Please design the guide block for a carriage that moves up and down with every step of a walking trainer. Four blocks carry one carriage, and there are two carriages in each machine, so we need 1,200 a year.

Datum is the carriage plate's mounting face. The guide shaft is 16 mm in diameter, vertical, with its axis 47 mm from that face. It runs in a plain bush of 18 mm outside diameter and 20 mm length, which your block holds. The plate is 6 mm thick. At each block it has two 5.5 mm holes, 8 mm either side of the shaft's line at mid-height, and two 4 mm dowel holes on that line, 7.5 mm above and below.

The block also ends the travel: its top and bottom faces, 12 mm from mid-height, meet flat beams. A cover stands about 30 mm beyond the shaft's axis.

Load: up to 700 N across the shaft. Dry indoor use.

Position matters more than strength here, since four bushes must line up on two shafts. I mill the block from 6061-T6 and anodise it with the fits masked.

It is 62 mm long, 30 wide and 24 high; the height follows from the two stop faces. The 18 mm bore goes right through, with a lead-in at the top for pressing in the bush, and has 6 mm of metal at its sides and outer end. That end reaches 15 mm past the shaft's axis, well inside the cover, and has R8 corners.

Two 3.98 mm holes grip the 4 mm dowels, which place the block. Two M5 threads, 12 mm deep, clamp it. A pull of 700 N straight off the plate is only 350 N on each screw. Sideways, along the plate, is worse: 700 N × 47 mm = 32.9 N m tips the block about the edge of its foot, 7 and 23 mm from the screws, and puts 32 900 × 23 / (23² + 7²) = 1.3 kN on the farther one. An M5 screw in A2-70 yields at 14.2 mm² × 450 MPa = 6.4 kN, so it holds. In the bush it makes 700 / (16 × 20) = 2.2 MPa.

A 16 mm hole between foot and bore takes out metal that carries little, and leaves 4 mm to the bush. The dowel holes open into it, so no air is trapped.

CAD program (FreeCAD, mm):

```python
"""Slide block."""

import FreeCAD as App
import Part
from FreeCAD import Vector

PITCH = {3: 0.5, 4: 0.7, 5: 0.8, 6: 1, 8: 1.25, 12: 1.75}
LEAD_IN = 0.5
SIDE_X = 325
BEAM_W = 30
BLOCK_W = 30
BLOCK_H = 24
BLOCK_SCREW = 8
BUSH_D = 18
BLOCK_HOLLOW, BLOCK_DOWEL, DOWEL = (16, -21), 7.5, (4, 12)
PLATE_X = 272
PLATE_T = 6
PIN_GRIP = 0.02
X = Vector(1, 0, 0)
Z = Vector(0, 0, 1)


def drill(body, at, along, d, depth):
    return body.cut(Part.makeCylinder(d / 2, depth, at, along))


def cross_drill(body, at, along, d, half=30):
    return drill(body, at - along * half, along, d, 2 * half)


def tap(body, at, along, m, depth):
    """A blind thread, with its tap drill two and a half pitches deeper."""
    body = drill(body, at, along, m, depth)
    return drill(body, at, along, round(m - PITCH[m] + 0.01, 1), depth + 2.5 * PITCH[m])


def cone(body, at, along, d, depth):
    return body.cut(Part.makeCone(d / 2, d / 2 - depth, depth, at, along))


def seat(body, at, along, d, depth):
    """A fitting bore with its lead-in."""
    body = drill(body, at, along, d, depth)
    return cone(body, at, along, d + 2 * LEAD_IN, LEAD_IN)


BLOCK_FOOT = PLATE_X + PLATE_T - SIDE_X


def block(width, height):
    """Origin on the shaft that it holds; its foot lies on the carriage plate, where two dowels place it."""
    body = Part.makeBox(BEAM_W / 2 - BLOCK_FOOT, width, height, Vector(BLOCK_FOOT, -width / 2, -height / 2))
    corners = [e for e in body.Edges
               if abs(e.CenterOfMass.x - BEAM_W / 2) < 0.01 and abs(abs(e.CenterOfMass.y) - width / 2) < 0.01
               and abs(e.CenterOfMass.z) < 0.01]
    body = body.makeFillet(8, corners)
    body = cross_drill(body, Vector(BLOCK_HOLLOW[1], 0, 0), Z, BLOCK_HOLLOW[0])
    for s in (-1, 1):
        body = drill(body, Vector(BLOCK_FOOT, 0, s * BLOCK_DOWEL), X, DOWEL[0] - PIN_GRIP, 20)
    return body


slide = block(BLOCK_W, BLOCK_H)
slide = seat(slide, Vector(0, 0, BLOCK_H / 2), -Z, BUSH_D, BLOCK_H)
for s in (-1, 1):
    slide = tap(slide, Vector(BLOCK_FOOT, s * BLOCK_SCREW, 0), X, 5, 12)

result = slide
Part.show(result)
```
